Design the shaft of a servo motor that turns at up to 3,500 rpm and gives 39 N m at peak. All stations count back from the flange plane. Ahead of it, a coupling clamps on 24 k6 over 40 mm, seats on a shoulder in that plane and brings 900 N across its middle. An M30 x 1.5 nut, from 0 to 13 mm, clamps the inner ring of a 30 x 16 mm bearing that starts at 13 mm. The rotor core starts at 40 mm and is 45.5 mm long; its bore is 33.94 ±0.035 mm with two opposite tabs, 5 mm wide and 2 mm high. A 20 x 14 mm bearing starts at 99 mm. At 121.5 mm an encoder with a 9 mm bore, 10 mm deep, is held by a central M4 screw. Run-out at the coupling may be 0.04 mm. 1,500 a year.

Bending and peak torque together give about 28 MPa at the 24 mm shoulder, before the notch effect of its 1 mm radius. C45 is ample, so accuracy decides the making: the shaft is turned from bar, then all seats are ground between the same two centre holes. The M8 and M4 threads lie behind those cones.

A 39 mm collar between 29 and 40 mm serves twice: the front bearing is clamped against one side and the core is pressed against the other. From there the diameters fall toward the rear, 34, 26, 20, 16 and 9 mm, so core, bearing and encoder all slide on from that end.

The core seat is 34 mm, nominally 0.06 mm tight. Two keyways, 5.2 mm wide and 2.3 mm deep, take the tabs with a little play, so they clock the core and back up the press fit. Undercuts 0.3 mm deep let the grinding wheel run out at the shoulders for both bearings, the core and the encoder.

CAD program (FreeCAD, mm):

```python
"""Shaft. z = 0 is the flange plane and z points to the coupling's end, so stations behind the flange are negative."""

import math
import FreeCAD as App
import Part
from FreeCAD import Vector

SHAFT_D = 24
SHOULDER_AT = 0  # in the flange plane, as IEC 60072-1 has it; a coupling seated there clears the motor's front bearing hub, whose face is 1 mm behind
SHAFT_END_AT = SHOULDER_AT + 40
CENTRE_MOUTH = 14  # centre hole M8 with a 60 degree cone, wider than that of DIN 332 D
CENTRE_THREAD = 8
CENTRE_DEPTH = 19
EDGE = 0.5  # chamfer on machined edges
LEAD_IN = 1  # chamfer at the front of the M30 thread, where the bearing and the nut go on
PITCH = {3: 0.5, 4: 0.7, 8: 1.25, 10: 1.5, 30: 1.5}
DRILL_POINT = 140
FRONT_BEARING = (30, 62, 16, 40.3)
REAR_BEARING = (20, 47, 14, 28.6)
FRONT_BEARING_AT = -13  # its front face
REAR_BEARING_AT = -99
SEAT_OVER = 0.01  # k5 on the shaft
PLATE_AT = FRONT_BEARING_AT - FRONT_BEARING[2]
NUT_THREAD = 30
STACK = 45.5
STACK_AT = -40  # its front face
STACK_END_AT = STACK_AT - STACK
CORE_SEAT_D = 34
TABS, TAB_W, TAB_H = 2, 5, 2  # opposite each other, for balance
RELIEF_D, RELIEF_W = 27.7, 3
UNDERCUT_W, UNDERCUT = 1.5, 0.3  # beside each shoulder that a ring or a stack seats on
SHAFT_COLLAR_D = 39
SHOULDER_D = 26
TAIL_D = 16
STUB_D, STUB_L, STUB_AT = 9, 9, -121.5
STUB_MOUTH = 5.3  # 60 degree cone for the grinder's centre
STUB_THREAD_DEPTH = 9


def tan(degrees):
    return math.tan(math.radians(degrees))


def turned(corners):
    """A round piece from corners (radius, z) of half its section, or (radius, z, fillet) where a square corner is rounded."""
    points = [Vector(c[0], 0, c[1]) for c in corners]
    bends = []  # start, middle and end of each corner
    for i, (corner, p) in enumerate(zip(corners, points)):
        if len(corner) > 2:
            r = corner[2]
            back = (points[i - 1] - p).normalize()
            ahead = (points[(i + 1) % len(points)] - p).normalize()
            bends.append((p + back * r, p + (back + ahead) * (r * (1 - math.sqrt(0.5))), p + ahead * r))
        else:
            bends.append((p, p, p))
    edges = []
    for i, (start, middle, end) in enumerate(bends):
        edges.append(Part.LineSegment(bends[i - 1][2], start).toShape())
        if len(corners[i]) > 2:
            edges.append(Part.Arc(start, middle, end).toShape())
    return Part.Face(Part.Wire(edges)).revolve(Vector(0, 0, 0), Vector(0, 0, 1), 360)


def drilled_depth(d, depth):
    """Full diameter under a thread of that depth."""
    return depth + 3 * PITCH[d]


def tapped_hole(d, depth, mouth):
    """What drill, tap and 60 degree countersink take out of a blind hole, from z = 0 downward."""
    core, deep = (d - PITCH[d]) / 2, drilled_depth(d, depth)
    return turned([(0, 0), (mouth / 2, 0), (d / 2, -(mouth - d) / 2 / tan(60 / 2)), (d / 2, -depth), (core, -depth), (core, -deep),
                   (0, -deep - core / tan(DRILL_POINT / 2))])


def step(d, at):
    """The chamfered start of a seat whose end face is at z = at, on the rear half of the shaft."""
    return [(d / 2 - EDGE, at), (d / 2, at + EDGE)]


FRONT_JOURNAL, REAR_JOURNAL = FRONT_BEARING[0] + SEAT_OVER, REAR_BEARING[0] + SEAT_OVER
THREAD_END_AT = FRONT_BEARING_AT + RELIEF_W
CORE_SEAT_END_AT = STACK_END_AT - 2
REAR_JOURNAL_END_AT = REAR_BEARING_AT - REAR_BEARING[2] - 1
SHAFT_REAR_AT = STUB_AT - STUB_L
STUB_PLAY = 0.005
STUB_SEAT = STUB_D - STUB_PLAY  # 9 g6
JOURNAL_LEAD_IN = [(FRONT_JOURNAL / 2 - EDGE, FRONT_BEARING_AT - 0.5), (FRONT_JOURNAL / 2, FRONT_BEARING_AT - 0.5 - EDGE)]
SHAFT_FRONT = [(SHAFT_D / 2 - EDGE, SHAFT_END_AT), (SHAFT_D / 2, SHAFT_END_AT - EDGE), (SHAFT_D / 2, SHOULDER_AT, 1), (NUT_THREAD / 2 - LEAD_IN, SHOULDER_AT),
               (NUT_THREAD / 2, SHOULDER_AT - LEAD_IN), (NUT_THREAD / 2, THREAD_END_AT), (RELIEF_D / 2, THREAD_END_AT), (RELIEF_D / 2, JOURNAL_LEAD_IN[0][1]),
               *JOURNAL_LEAD_IN, (FRONT_JOURNAL / 2, PLATE_AT), (SHAFT_COLLAR_D / 2, PLATE_AT)]
SHAFT_REAR = [*step(STUB_SEAT, SHAFT_REAR_AT), (STUB_SEAT / 2, STUB_AT), *step(TAIL_D, STUB_AT), (TAIL_D / 2, REAR_JOURNAL_END_AT),
              *step(REAR_JOURNAL, REAR_JOURNAL_END_AT), (REAR_JOURNAL / 2, REAR_BEARING_AT), *step(SHOULDER_D, REAR_BEARING_AT), (SHOULDER_D / 2, CORE_SEAT_END_AT, 2),
              *step(CORE_SEAT_D, CORE_SEAT_END_AT), (CORE_SEAT_D / 2, STACK_AT), (SHAFT_COLLAR_D / 2, STACK_AT)]
UNDERCUTS = [(FRONT_JOURNAL, PLATE_AT), (CORE_SEAT_D, STACK_AT - UNDERCUT_W), (REAR_JOURNAL, REAR_BEARING_AT - UNDERCUT_W), (STUB_SEAT, STUB_AT - UNDERCUT_W)]  # seat, rear wall
KEYWAY_W, KEYWAY_DEPTH, KEYWAY_L = TAB_W + 0.2, TAB_H + 0.3, STACK + TAB_W

centre = tapped_hole(CENTRE_THREAD, CENTRE_DEPTH, CENTRE_MOUTH)
stub = tapped_hole(4, STUB_THREAD_DEPTH, STUB_MOUTH)

shaft = turned([(0, SHAFT_END_AT), *SHAFT_FRONT, *SHAFT_REAR[::-1], (0, SHAFT_REAR_AT)])
for d, z in UNDERCUTS:
    shaft = shaft.cut(turned([(d / 2 - UNDERCUT, z), (d / 2, z), (d / 2, z + UNDERCUT_W), (d / 2 - UNDERCUT, z + UNDERCUT_W)]))
shaft = shaft.cut(centre.translated(Vector(0, 0, SHAFT_END_AT)))
shaft = shaft.cut(stub.rotated(Vector(0, 0, 0), Vector(1, 0, 0), 180).translated(Vector(0, 0, SHAFT_REAR_AT)))

# keyways for the laminations' tabs
floor, half = CORE_SEAT_D / 2 - KEYWAY_DEPTH, KEYWAY_W / 2
front, rear = STACK_AT, STACK_AT - KEYWAY_L
slot = Part.Wire([
    Part.LineSegment(Vector(floor, half, rear), Vector(floor, half, front)).toShape(),
    Part.Arc(Vector(floor, half, front), Vector(floor, 0, front + half), Vector(floor, -half, front)).toShape(),
    Part.LineSegment(Vector(floor, -half, front), Vector(floor, -half, rear)).toShape(),
    Part.Arc(Vector(floor, -half, rear), Vector(floor, 0, rear - half), Vector(floor, half, rear)).toShape(),
])
keyway = Part.Face(slot).extrude(Vector(SHAFT_COLLAR_D / 2, 0, 0))
for k in range(TABS):
    shaft = shaft.cut(keyway.rotated(Vector(0, 0, 0), Vector(0, 0, 1), 360 / TABS * k))

result = shaft.removeSplitter()
Part.show(result)
```
